A 3.9 kg battery rides low in a mobile robot and must stay put when the robot jolts or tips over. Allow 3 g, which is about 60 N upwards on each of two straps. Users lift the pack out for service with a hand tool.

Datum: the pack's centre in plan, and the tops of four M4 threaded standoffs at (±72, ±70). The pack is 115 mm along x, 250 along y and 72 high. It rests on a foam pad. Uncompressed, the pad puts the pack's top at z = 72.5, and it should be squeezed by 2 mm so that the pack can't rattle. Plugs stand on the top within y = ±45. Keep within x = ±90. The bay is dry and shut. Two per robot, 200 a year.

The strap is a bridge over the pack, bent from 1.5 mm DC01, with a foot on each standoff. Laser and brake suit 200 a year.

Its height does the clamping. The underside is at z = 70.5, so when the feet are screwed down the pad is squeezed by just 2 mm, whatever the fitter's hand. Inside, it is 116 mm wide, 0.5 a side over the pack, so the legs also stop the pack from sliding along x.

It is 30 mm wide and lies from y = 55 to 85, clear of the plugs. With 60 N spread over 116 mm the moment is 0.87 N m, or 77 MPa in 30 x 1.5 mm, to which the pad's push is added.

The feet run out to x = ±79, with 4.5 mm holes at ±72 and 3 mm corner radii. They are bent first, while the brake still has room. Tumbling takes off sharp edges that could cut leads, and zinc plating prevents rust.

The part in build123d (millimetres):

```python
"""Battery strap. Its feet stand on two standoffs. Here y = 0 is the strap's own middle, which lies at y = 70 or -70 from the pack's centre."""

from build123d import *

LIGHT = 1
THIN = 1.5
CLEAR = {3: 3.4, 4: 4.5, 5: 5.5, 6: 6.6, 12: 12.5}  # clearance holes
POST_HIGH = 8
TUB_LOW = 55
FLOOR_Z = TUB_LOW + THIN
BATTERY = (115, 250, 72)
BATTERY_PLAY = 0.5
PAD = 6
PAD_SQUEEZE = 2
BATTERY_Z = FLOOR_Z + LIGHT + PAD - PAD_SQUEEZE
STRAP_WIDE = 30
STRAP_SCREW = 72
POST_Z = TUB_LOW + POST_HIGH
STRAP_HIGH = BATTERY_Z + BATTERY[2] - POST_Z


def outline(points, rounds=()):
    """A polygon; rounds gives corners by their numbers, with their radii."""
    with BuildSketch() as shape:
        with BuildLine():
            Polyline(*points, close=True)
        make_face()
        for corner, radius in dict(rounds).items():
            fillet(shape.vertices().sort_by_distance((*points[corner], 0))[0], radius)
    return shape.sketch


def bent_section(line, t):
    """Section of a bent sheet. One face runs through the corners of line, and the metal lies to its left."""
    points = [Vector(*p) for p in line]
    ways = [(b - a).normalized() for a, b in zip(points, points[1:])]
    lefts = [Vector(-v.Y, v.X) for v in (ways[0], *ways, ways[-1])]
    other = [p + (a + b) * (t / (1 + a.dot(b))) for p, a, b in zip(points, lefts, lefts[1:])]
    rounds = {}
    for k, (a, b) in enumerate(zip(ways, ways[1:]), 1):
        rounds[k], rounds[2 * len(line) - 1 - k] = (2 * t, t) if a.cross(b).Z > 0 else (t, 2 * t)
    return outline([(p.X, p.Y) for p in (*points, *other[::-1])], rounds)


half, foot, high = BATTERY[0] / 2 + BATTERY_PLAY, STRAP_SCREW + 7, STRAP_HIGH
with BuildPart() as strap:
    with BuildSketch(Plane.XZ):
        add(bent_section([(-foot, 0), (-half, 0), (-half, high), (half, high), (half, 0), (foot, 0)], THIN))
    extrude(amount=STRAP_WIDE / 2, both=True)
    fillet([e for e in strap.edges().filter_by(Axis.Z) if abs(e.center().X) > STRAP_SCREW], 3)
    with Locations((0, 0, THIN)), GridLocations(2 * STRAP_SCREW, 0, 2, 1):
        Hole(CLEAR[4] / 2, 2 * THIN)

result = strap.part
```
